A robot's turret must turn a full circle and 3° more at each end before it is blocked. This piece makes that possible.

- Datum: a fixed level pin, 20 mm in diameter, pointing at the turret's axis and centred 245 mm from it.
- Two iron ears hold the pin, 27 mm apart at their feet.
- A level iron pad lies 27 mm below the pin's axis and reaches 69 mm to each side.
- An upright bar on the turret, 36 mm thick with a 2.5 mm chamfer, passes over the pin. Its end is 52 mm above the pin's axis.
- Coming from either side, the bar must be blocked when its centre is 13 mm past the pin.
- The turret's underside passes 98 mm above the pin.
- Crash force about 56 kN, level; flour dust, no regular greasing.
- 300 a year.

I make a finger with two heels. The bar tips it 42° until a heel lies flat on the pad; from the other side it tips back.

It is a flat profile, so laser cutting from 25 mm plate gives the whole shape, and only the pin hole is drilled. The plate has 2 mm of side play between the ears. The 20.25 mm hole lets it swing dry.

The finger is 28 mm wide and 94 mm high, which clears the turret by 4 mm when upright. Lying over, its tip still overlaps the bar by 21 mm, so the returning bar always catches it.

At 42° the 56 kN becomes 75 kN square to the finger. With 26 mm of lever to the root, bending is 75,000 × 26 / 3,267 = 600 MPa. Structural steel would bend, so I choose 450 HB wear plate, which yields at roughly twice that.

The model, in OpenSCAD:

```openscad
// Swing stop, drawn lying flat: the pin's axis is Z, through the origin, and the finger's way up is +Y.
//
// DECK_PAD_TOP and SWING_PIVOT are heights above the underside of the robot's base; only their difference shapes the part.

$fn = 96;
eps = 0.01;

DECK_PAD_TOP = 149;
SWING_PIVOT = 176;
SWING_TILT = 42;
SWING_THICK = 25;
SWING_BORE = 20.25;
SWING_HEEL = rotated([[28, DECK_PAD_TOP - SWING_PIVOT, 0], [46, DECK_PAD_TOP - SWING_PIVOT, 2]], SWING_TILT);
SWING_STOP = left_and_right(concat([[0, -31.5, 22]], SWING_HEEL, [[42, 22, 4], [14, 28, 8], [14, 94, 13.5]]));

function rotated(corners, angle) =
    [for (c = corners) [c.x * cos(angle) - c.y * sin(angle), c.x * sin(angle) + c.y * cos(angle), c.z]];

// The first corner lies on the centre line.
function left_and_right(half) =
    concat(half, [for (k = [len(half) - 1:-1:1]) [-half[k].x, half[k].y, half[k].z]]);

function xy(corner) = [corner.x, corner.y];
function unit(v) = v / norm(v);

// The points that round a corner between its two neighbours.
function rounded(before, here, after, radius) =
    let (
        back = unit(before - here),
        on = unit(after - here),
        half = acos(back * on) / 2,
        inward = unit(back + on),
        centre = here + inward * radius / sin(half),
        middle = atan2(-inward.y, -inward.x),
        sweep = (on.x * back.y - on.y * back.x > 0 ? 1 : -1) * (180 - 2 * half),
        steps = max(2, ceil($fn * abs(sweep) / 360))
    )
    [for (i = [0:steps])
        let (a = middle + sweep * (i / steps - 0.5))
        centre + radius * [cos(a), sin(a)]];

// The face through corners; the third number in a corner is its radius.
module outline(corners) {
    n = len(corners);
    polygon([
        for (k = [0:n - 1])
            let (here = xy(corners[k]), radius = corners[k].z)
            each radius > 0
                ? rounded(xy(corners[(k + n - 1) % n]), here, xy(corners[(k + 1) % n]), radius)
                : [here]
    ]);
}

difference() {
    linear_extrude(SWING_THICK)
        outline(SWING_STOP);
    translate([0, 0, -eps])
        cylinder(d = SWING_BORE, h = SWING_THICK + 2 * eps);
}
```
